The control box of a rail cart slides out from under the deck and needs a cover that keeps dust and drips off the switchgear. The box measures 712 mm across and 442 mm front to back, outside. A foam seal on its rim is to be squeezed to 4 mm. Along the rear a fixed ledge hangs 6 mm above the rim and reaches in to 204 mm behind the box's middle. The front rim has three M5 threads, 15 mm behind the front face, in the middle and 300 mm to each side. On each stands a steel spacer, 4 mm high and 10 mm across, which keeps the screw from crushing the foam. The cart's end plate passes 26 mm above the rim, and the opening there is 730 mm wide. An electrician must be able to take the cover off with the box drawn out, its rear still under the cart. Sixty a year.

There is no height to swing a hinged cover, and screws at the rear could not be reached. So the rear edge is left flat and hooks 8 mm under the ledge, and three screws hold the front. The cover then comes off forwards.

The ledge's 6 mm above the rim equals 4 mm of squeezed foam plus 2 mm of sheet, so I use 2 mm DC01, laser cut, bent and painted.

Lips 20 mm high run down both sides and the front, 2 mm clear of the box. They stiffen the sheet and shed drips outside the seal. That makes it 720 mm wide, which passes the 730 mm opening, and 437 mm deep. The lips stop just short of each other at the front corners, so nothing needs welding there.

The screw holes are 6.5 mm for M5. The hook only holds the rear edge down, so the screws set the cover's place, and 0.75 mm of play all round lets all three find their threads. The 8 mm hook and the 2 mm gaps inside the lips can spare that much.

The model, in build123d:

```python
"""Drawer lid. It lies on its back, its front at +y: the lips rise along +z."""

from build123d import *

BACK = (0, 1, 0)
BOX_W = 720
LID_LIP = 20
BOX_L = 450
SHEET = 2
BEND_R = 2
LID_GAP = 2
KEEPER = 20
KEEPER_T = 3
KEEPER_LAP = 8
SHELL_Y = BOX_L / 2 - SHEET - LID_GAP
KEEPER_EDGE = SHELL_Y + KEEPER_T - KEEPER
LID_SCREWS = [(x, 15 - SHELL_Y) for x in (-300, 0, 300)]


def folded_section(path, t, r):
    """Sheet of thickness t folded at right angles; path runs anticlockwise along its outside."""
    ways = [(Vector(b) - Vector(a)).normalized() for a, b in zip(path, path[1:])]
    inward = [Vector(-way.Y, way.X) * t for way in ways]
    shifts = [inward[0], *(a + b for a, b in zip(inward, inward[1:])), inward[-1]]
    inner = [Vector(p) + shift for p, shift in zip(path, shifts)]
    with BuildSketch() as section:
        with BuildLine():
            FilletPolyline(*path, radius=r + t)
            FilletPolyline(*inner, radius=r)
            Line(path[0], inner[0])
            Line(path[-1], inner[-1])
        make_face()
    return section.sketch


LID_HOLE, LID_CORNER = 6.5, 1  # each lip stops this far short of the next bend
LIP_X, LIP_Y = (size / 2 - BEND_R - SHEET - LID_CORNER for size in (BOX_W, BOX_L))
LID_TAIL = KEEPER_EDGE + KEEPER_LAP
SIDE_LIPS = [(-BOX_W / 2, LID_LIP), (-BOX_W / 2, 0), (BOX_W / 2, 0), (BOX_W / 2, LID_LIP)]
FRONT_LIP = [(0, 0), (BOX_L / 2, 0), (BOX_L / 2, LID_LIP)]
LID_HOLES = [(x, -y) for x, y in LID_SCREWS]

with BuildPart() as lid:
    extrude(Plane.XZ.offset(LID_TAIL) * folded_section(SIDE_LIPS, SHEET, BEND_R), LID_TAIL + LIP_Y, dir=BACK)
    extrude(Plane.YZ * folded_section(FRONT_LIP, SHEET, BEND_R), LIP_X, both=True)
    with Locations(*LID_HOLES):
        Hole(LID_HOLE / 2, 2 * SHEET)

result = lid.part
```
